A carer works a bathroom lifting aid from a handset with two keys, up and down, often with wet or gloved hands. This part is what the finger presses, and it must keep water out of the handset to IPX6.

Datum: top of the circuit board, at the lower key's centre.

- Two push switches, 1.5 mm high, at y 0 and y 24.
- The handset's front wall has its inside at z 7.4 and its outside at z 9.4, with a 17.6 mm round hole over each switch.
- Room on the board: x ±16, y −20 to 38.

A key is held down for the whole 18 s of a lift, so it must press easily, and it must spring back at once when let go. 400 a year.

Two separate buttons would need two seals. I make both keys on one mat, 28 × 50 mm, and bond its face all round to the inside of the handset's front, so water that enters the holes stops at the rubber. The mat fills the height from board to front wall and is held between them.

EPDM takes soap and water, and springs back without any other part. It is pressed in a shut mould. The keys are 17 mm across and stand 1.5 mm proud, so a gloved finger can find them, with rounded rims.

A solid key would be stiff to hold for 18 s, so everything is hollowed to a 1.6 mm skin. Under each key hangs a 4 mm peg that ends 0.3 mm above its switch. The gap keeps a resting key from pressing the switch, and the finger feels the click almost at once.

The model, in FreeCAD:

```python
"""Keypad. Two soft hollow keys on one mat, which is bonded all round into the handset's front.

The origin is the middle of the handset, at the underside of the circuit board: the brief's datum lies at y 22, z 1.6."""

import math
import FreeCAD as App
import Part
from FreeCAD import Vector

DRAFT = 1.5
BOARD_T = 1.6
HANDSET_FACE = 11
HANDSET_WALL = 2
KEY_YS = (22, 46)
KEY_D = 17
HANDSET_BOARD_Z = 0


def tan(degrees):
    return math.tan(math.radians(degrees))


def oblong(half, low, high, radius, z, inset=0.0):
    """A rounded rectangle at height z, from -half to half in x and low to high in y. It may be set in."""
    radius -= inset
    x, y_low, y_high = half - inset - radius, low + inset + radius, high - inset - radius
    turns = []
    for cx, cy, start in ((x, y_low, -90), (x, y_high, 0), (-x, y_high, 90), (-x, y_low, 180)):
        angles = [math.radians(start + turn) for turn in (0, 45, 90)]
        turns.append([Vector(cx + radius * math.cos(a), cy + radius * math.sin(a), z) for a in angles])
    edges = []
    for k, (a, m, b) in enumerate(turns):
        edges.append(Part.Arc(a, m, b).toShape())
        edges.append(Part.LineSegment(b, turns[(k + 1) % len(turns)][0]).toShape())
    return Part.Wire(edges)


def tub(half, y_low, y_high, radius, low, high, wall=0.0, draft=DRAFT):
    """A drafted body from low to high; with a wall, the room inside it."""
    lean = (high - wall - low) * tan(draft)
    bottom = oblong(half, y_low, y_high, radius, low, wall)
    top = oblong(half, y_low, y_high, radius, high - wall, wall + lean)
    return Part.makeLoft([bottom, top], True, True)


def boss(x, y, root, tip, d):
    """A drafted boss or core pin from z = root to z = tip, where it is d across."""
    height = abs(tip - root)
    return Part.makeCone(d / 2 + height * tan(1), d / 2, height, Vector(x, y, root), Vector(0, 0, tip - root))


def keypad_blank(wall=0.0):
    high = HANDSET_FACE - HANDSET_WALL
    mat = tub(14, KEY_YS[0] - 13, KEY_YS[1] + 13, 6, HANDSET_BOARD_Z + BOARD_T, high, wall)
    keys = [boss(0, y, high - 2, HANDSET_FACE + 1.5 - wall, KEY_D - 2 * wall) for y in KEY_YS]
    return mat.multiFuse(keys).removeSplitter()


pad = keypad_blank()
pad = pad.makeFillet(1.2, [e for e in pad.Edges if e.CenterOfMass.z > HANDSET_FACE + 1.49])
pad = pad.cut(keypad_blank(1.6))
posts = [boss(0, y, HANDSET_FACE + 0.5, HANDSET_BOARD_Z + BOARD_T + 1.8, 4) for y in KEY_YS]
pad = pad.multiFuse(posts).removeSplitter()

result = pad
Part.show(result)
```
